Front bumper of a round floor robot, 60,000 a year. It must feel a touch anywhere on the front half.
- Datum: floor under the body's centre; x forward, z up, mm.
- Stroke: 4 mm rearward, guided by two fixed 6.6 mm posts at (122, ±55), near z 72.
- Return springs push forward at x 133, y ±38, z 25.6, about 1 N each at rest.
- Two switch levers at x 115.4, y ±38, above z 58, are held pressed at rest.
- A dark infrared pane is bonded in flush, running back to x 6.8 on both sides. It spans z 39.9 to 64.6 in front and narrows to z 41.3 to 63.2 at its ends. Sensors look out through it; the last, for walls, sits 84 degrees to the right at z 48.
- A strip closes the underside at z 19.8, on eight screws along the rim.
- The chassis wall behind has radius 146 and ends at z 71, with gaps 7 to 8 mm wide at y ±38. The fixed shell above it begins at z 73.2.
- Room: z 18 to 82, within 170 of the centre.
- Blind knock: 2.8 kg at 0.28 m/s, 0.11 J. Scuffs near the foot.

A long pane nearly cuts this shell in two, so stiffness across the opening decides the shape. The wall is 2 mm thick at radius 160.3, about a centre 3 mm forward. Behind it, six of the eight screw bosses run the full height on ribs and tie the upper band to the lower. The last pair is cut away at the window's ends, to clear the end sensor's view. Above the window, ribs of 1.9 to 2.2 mm would be as thick as the wall and would show as sink marks on the outer face. So they start at 1.4 mm at the top, with a quarter degree of draft a side, which leaves 0.9 mm at the foot; half a degree would leave only 0.35 mm.

At the top the wall turns in to a shelf 1.6 mm thick. Its tabs carry slots 10.6 x 7.3 mm round the 6.6 mm posts, which gives exactly 4 mm of stroke and some sideways play. Strikers reach down to the springs, and paddles with a sloped lead-in hold the levers.

A rib 1.2 mm proud takes the scuffs at the foot. ABS is tough enough for knocks and moulds cheaply. The window widens toward the front, so one slide forms it.

The part in CadQuery (millimetres):

```python
"""Bumper."""

import math
import cadquery as cq


def polar(r, angle, at=(0, 0)):
    return at[0] + r * math.cos(math.radians(angle)), at[1] + r * math.sin(math.radians(angle))


def both(*points):
    """Each point on the right and on the left."""
    return [(x, s * y) for x, y in points for s in SIDES]


SIDES = -1, 1
FAR = 200
DRAFT = 0.6
THIN = 1.6
SMALL_PILOT = 1.75
PCB = 1.6
BODY_R, HEIGHT = 160, 80
DECK_Z = 22.6
BEVEL = 3
SHELL_POST = (122, 55)
SHELL_BOSS = 6.6
BUMPER_X, BUMPER_END, BUMPER_TIP, BUMPER_Z, BUMPER_TRAVEL = 3, -4, (1, 148), 19.8, 4
LIP_R, SHELF_R, SHELF_Z = 153.5, 143.5, 71.3
RUB_X, RUB_Z, RUB = 17, 28.5, 1.2
WINDOW_X = 6
WINDOW_Z0 = 40.5
WINDOW_Z1 = 64
STRIP_SCREWS = both((148.5, 38), (118, 98), (58, 142), (14.5, 152))
STRIKER_X = 133
STRIKER_Y = 38
BUMP_SWITCH_X = 121.5
PADDLE_W = 13
BOARD_Z = 56
LEVER_TOP = 6.1
PADDLE_X, PADDLE_Z = BUMP_SWITCH_X - LEVER_TOP, BOARD_Z + PCB + 0.6


def level(z):
    """A workplane at a height, facing up."""
    return cq.Workplane("XY", origin=(0, 0, z))


def hanging(z):
    """A workplane at a height, facing down; its y axis points to the right."""
    return level(z).workplane(invert=True)


def spin(points):
    """Revolves a (radius, z) profile about the bumper's upright axis."""
    return cq.Workplane("XZ", origin=(BUMPER_X, 0, 0)).polyline(points).close().revolve(360, (0, 0), (0, 1))


def ahead_of_gap():
    half = [BUMPER_TIP, (BUMPER_END, BODY_R - 1), (BUMPER_END, FAR), (FAR, FAR)]
    outline = [*half, *[(x, -y) for x, y in half[::-1]]]
    return level(BUMPER_Z).polyline(outline).close().extrude(HEIGHT - BUMPER_Z)


def bumper_room(skin=0.0):
    inner = BODY_R - 1.7 + skin
    return spin([
        (0, BUMPER_Z),
        (inner, BUMPER_Z),
        (inner - 0.6, HEIGHT - BEVEL - 0.6 + skin / 2),
        (inner - 2, HEIGHT - 2 + skin),
        (LIP_R + THIN - skin, HEIGHT - 2 + skin),
        (LIP_R + THIN - 0.1 - skin, SHELF_Z + skin),
        (0, SHELF_Z + skin),
    ])


def bumper_skin(grow=0.0):
    return [(BODY_R + 0.3 + grow, BUMPER_Z), (BODY_R - 0.3 + grow, HEIGHT - BEVEL)]


def window_band():
    """The long opening with its round ends, seen from the side; it widens toward the front for its slide."""
    r, z = (WINDOW_Z1 - WINDOW_Z0) / 2, (WINDOW_Z0 + WINDOW_Z1) / 2
    back, back_r = (WINDOW_X + r, z), r - 0.7
    front, front_r = (FAR, z), r + 1.1
    lean = math.degrees(math.acos((back_r - front_r) / (front[0] - back[0])))
    return (
        cq.Workplane("XZ")
        .moveTo(*polar(back_r, lean, back))
        .threePointArc(polar(back_r, 180, back), polar(back_r, -lean, back))
        .lineTo(*polar(front_r, -lean, front))
        .lineTo(*polar(front_r, lean, front))
        .close()
        .extrude(FAR, both=True)
    )


def window_opening():
    # at its ends it also takes the last screw bosses out of the wall sensor's sight
    core = spin([(0, BUMPER_Z), *bumper_skin(-2.08), (0, HEIGHT - BEVEL)]).intersect(
        cq.Workplane("XY").box(2 * FAR, 2 * (STRIP_SCREWS[-1][1] - 3), 2 * FAR)
    )
    return window_band().cut(core)


inner = BODY_R - 1.7
bumper = spin([
    (SHELF_R, BUMPER_Z),
    *bumper_skin(),
    (BODY_R - BEVEL, HEIGHT),
    (LIP_R + 0.6, HEIGHT),
    (LIP_R, HEIGHT - 0.6),
    (LIP_R - 0.1, SHELF_Z + THIN),
    (SHELF_R, SHELF_Z + THIN),
])

# rub strip
rub_strip = spin([
    (inner, BUMPER_Z),
    (BODY_R + 0.3 + RUB, BUMPER_Z),
    (BODY_R + 0.2 + RUB, RUB_Z - 1),
    (BODY_R, RUB_Z + 0.5),
    (inner, RUB_Z + 0.5),
]).intersect(
    level(BUMPER_Z)
    .moveTo((RUB_X + FAR) / 2, 0)
    .rect(FAR - RUB_X, 2 * FAR)
    .extrude(HEIGHT - BUMPER_Z, taper=DRAFT)
)
bumper = bumper.union(rub_strip).cut(bumper_room()).intersect(ahead_of_gap())

# tabs with slots round the two fixed posts
tab_x, tab_y0, tab_y1 = PADDLE_X - 3, STRIKER_Y - PADDLE_W / 2 - 2, SHELL_POST[1] + 7
tabs = (
    level(SHELF_Z)
    .pushPoints(both(((tab_x + FAR) / 2, (tab_y0 + tab_y1) / 2)))
    .rect(FAR - tab_x, tab_y1 - tab_y0)
    .extrude(THIN)
    .edges("|Z")
    .fillet(2)
    .intersect(level(SHELF_Z).moveTo(BUMPER_X, 0).circle(LIP_R - 2).extrude(THIN))
)
slots = (
    level(SHELF_Z)
    .pushPoints(both((SHELL_POST[0] + BUMPER_TRAVEL / 2, SHELL_POST[1])))
    .rect(SHELL_BOSS + BUMPER_TRAVEL, SHELL_BOSS + 0.7)
    .extrude(THIN)
    .edges("|Z")
    .fillet(3)
)
bumper = bumper.union(tabs).cut(slots)

# the ends turn in; screw bosses stand on ribs behind the window
inside = (
    hanging(HEIGHT)
    .polyline([
        BUMPER_TIP,
        (BUMPER_TIP[0] + 2.5, BUMPER_TIP[1]),
        (BUMPER_END + 2.7, BODY_R - 1.4),
        (BUMPER_END + 0.2, BODY_R - 1.4),
    ])
    .close()
    .extrude(HEIGHT - BUMPER_Z, taper=0.5)
    .mirror("XZ", union=True)
)
inside = inside.union(
    hanging(SHELF_Z + 1).pushPoints(STRIP_SCREWS).circle(5.2 / 2).extrude(SHELF_Z + 1 - BUMPER_Z, taper=0.5)
)
for x, y in STRIP_SCREWS:
    r = math.hypot(x, y)
    rib = (  # thin, against sink marks on the outer face
        hanging(HEIGHT)
        .moveTo((r + FAR) / 2, 0)
        .rect(FAR - r, 1.4)
        .extrude(HEIGHT - BUMPER_Z, taper=0.25)
        .rotate((0, 0, 0), (0, 0, 1), math.degrees(math.atan2(y, x)))
    )
    inside = inside.union(rib)
bumper = bumper.union(inside.intersect(bumper_room(0.7)))

# strikers, each a head on a web to its screw boss
for x0, x1, wide in [(STRIKER_X - 0.45, STRIKER_X + 1.8, 6), (STRIKER_X, STRIP_SCREWS[0][0], 2.2)]:
    bumper = bumper.union(
        hanging(SHELF_Z + 1)
        .pushPoints(both(((x0 + x1) / 2, STRIKER_Y)))
        .rect(x1 - x0, wide)
        .extrude(SHELF_Z + 1 - (DECK_Z + 0.5), taper=0.5)
    )

# paddles, each with a lead-in for its switch's lever
paddles = (
    cq.Workplane("XZ")
    .polyline([
        (PADDLE_X + 0.08, SHELF_Z),
        (PADDLE_X - 0.02, PADDLE_Z + 2),
        (PADDLE_X - 1.2, PADDLE_Z),
        (PADDLE_X - 1.8, PADDLE_Z),
        (PADDLE_X - 2, SHELF_Z),
    ])
    .close()
    .extrude(FAR, both=True)
    .intersect(
        hanging(SHELF_Z)
        .pushPoints(both((PADDLE_X, STRIKER_Y)))
        .rect(10, PADDLE_W)
        .extrude(SHELF_Z - PADDLE_Z, taper=DRAFT)
    )
)
bumper = bumper.union(paddles)

pilots = level(BUMPER_Z).pushPoints(STRIP_SCREWS).circle(SMALL_PILOT / 2).extrude(8)
result = bumper.cut(pilots).cut(window_opening())
```
